Hub of a two-bladed folding propeller that turns anticlockwise. It is fitted by hand: press down, twist 45°, let go.

Datum: the motor cap's top on the rotor's axis, z up.

- Shaft: 4.6 mm across up to z = 3.7, then 2.5 mm up to 9.7.
- Socket: bore 11.8 mm, lip top at z = 2.7. Two opposite entry notches are 3.6 mm wide and reach 7.6 mm from the axis. The lip's underside is at z = 1.3 on the way round and 1.8 in the locking pockets.
- Clockwise motors have notches 2.6 mm wide, reaching 8.5 mm; the hub must not enter them.
- A spring, 6.8 mm inside, pushes the hub up from z = 0 with 5 N at 4 mm length. It must stay on the hub.
- Blade roots: 8.4 mm across, 3.7 mm high, bore 4.4 mm, on 2 mm steel rivets 9.5 mm from the axis, under a cover plate.
- Loads: 150 N outward per blade, 0.13 N m, 7 N lift.
- 60,000 a year.

Each blade pulls with 150 N, so the hub is PA6-GF30, moulded in one piece with its lugs. A 19 mm disc, 1.6 mm thick, carries a bar 8.6 mm wide out to the rivets. Even if the hub took a blade's whole pull in plain tension, the section at the rivet's recess, about 8.9 mm², would see 17 MPa. The cover plate must hold the rivets' upper ends, though: without it the pull, 2.75 mm above the disc's middle, would also bend the disc with 0.41 N m, which adds about 80 MPa just inside the recess.

Two hooks drop into the socket. Their lugs are 3.3 mm wide, too wide for a clockwise motor's notch, and reach 7.2 mm. They are 1 mm thick, so they pass under the lip and rise 0.5 mm into the pockets. Windows in the disc above the lugs let the mould form their upper faces without slides.

A 6.9 mm spigot is slightly larger than the spring's bore, so the end coil grips it. Sleeves of 4.2 mm carry the blade roots. They and the centre post stand 3.9 mm high, which leaves 0.1 mm of play above and below each blade once the cover plate is riveted down.

The model, in OpenSCAD:

```openscad
// CCW hub. The datum, the motor cap's top, is at z = 19 here.

$fn = 96;
eps = 0.01;

SIDES = [1, -1];
DRAFT = 0.6;  // walls and bosses
TIP_D = 2.5;
COLLAR_D = 4.6;
MOUNT_BORE = 11.8;
LUG_Z = 19.8;
LIP_Z = 20.8;
LUG_WIDE = 3.3;  // too wide for the other hand's notch
LUG_REACH = 7.2;
HUB_Z = 23;
HUB_T = 1.6;
HUB_D = 19;
HUB_END_D = 8.6;
BLADE_PIN_X = 9.5;
SLEEVE_D = 4.2;
HUB_SPIGOT_D = 6.9;  // the spring's end coil grips it
HUB_SPIGOT_H = 1;
BLADE_ROOT_H = 3.7;
BLADE_PLAY = 0.1;
RIVET_D = 2;
RIVET_SINK = 0.8;
HUB_PLATE_Z = HUB_Z + HUB_T + BLADE_ROOT_H + 2 * BLADE_PLAY;

top = HUB_Z + HUB_T;
leg_r = MOUNT_BORE / 2 - 0.15;
foot = HUB_Z - HUB_SPIGOT_H;

module at_pins() {
    for (s = SIDES) translate([0, s * BLADE_PIN_X, 0]) children();
}

// A round boss on the plate, d across at its root, that narrows by the draft.
module boss(d) {
    h = HUB_PLATE_Z - top;
    translate([0, 0, top - eps])
        cylinder(h = h + eps, d1 = d, d2 = d - 2 * h * tan(DRAFT));
}

module hole(d, a, b) {
    translate([0, 0, a]) cylinder(h = b - a, d = d);
}

module hub_bar() {
    r = HUB_END_D / 2;
    corner = r - 0.05;
    offset(r = corner)
        square([2 * (r - corner), 2 * (BLADE_PIN_X + r - corner)], center = true);
}

module plate() {
    translate([0, 0, HUB_Z]) linear_extrude(HUB_T) {
        circle(d = HUB_D);
        hub_bar();
    }
}

module spigot() {
    r = HUB_SPIGOT_D / 2;
    rotate_extrude()
        polygon([[0, foot], [r - 0.2, foot], [r, foot + 0.2], [r, HUB_Z + eps], [0, HUB_Z + eps]]);
}

// The part of a turned profile that lies within the width, on both sides along x.
module lug_slice(wide) {
    intersection() {
        rotate_extrude() children();
        translate([-10, -wide / 2, 0]) cube([20, wide, 30]);
    }
}

// Full reach all the way up; the notch cuts the legs free above the lips.
module lugs() {
    lug_slice(LUG_WIDE)
        polygon([
            [leg_r - 1.3, HUB_Z + eps],
            [leg_r - 1.3, LUG_Z],
            [LUG_REACH - 0.3, LUG_Z],
            [LUG_REACH, LUG_Z + 0.3],
            [LUG_REACH, HUB_Z + eps]
        ]);
}

module notches() {
    lug_slice(LUG_WIDE + 0.4)
        translate([leg_r, LIP_Z])
            square([LUG_REACH + 0.3 - leg_r, top + eps - LIP_Z]);
}

// Its blade pins lie along y, its bayonet lugs along x; the spigot between the lugs carries the spring.
module hub() {
    difference() {
        union() {
            plate();
            boss(5.4);
            at_pins() boss(SLEEVE_D);
            spigot();
            lugs();
        }
        notches();
        hole(TIP_D + 0.1, HUB_Z, HUB_PLATE_Z + eps);
        at_pins() hole(RIVET_D + 0.1, HUB_Z, HUB_PLATE_Z + eps);
        hole(COLLAR_D + 0.2, foot - eps, HUB_Z + RIVET_SINK - 0.1);
        at_pins() hole(4.2, foot - eps, HUB_Z + RIVET_SINK - 0.1);
    }
}

hub();
```
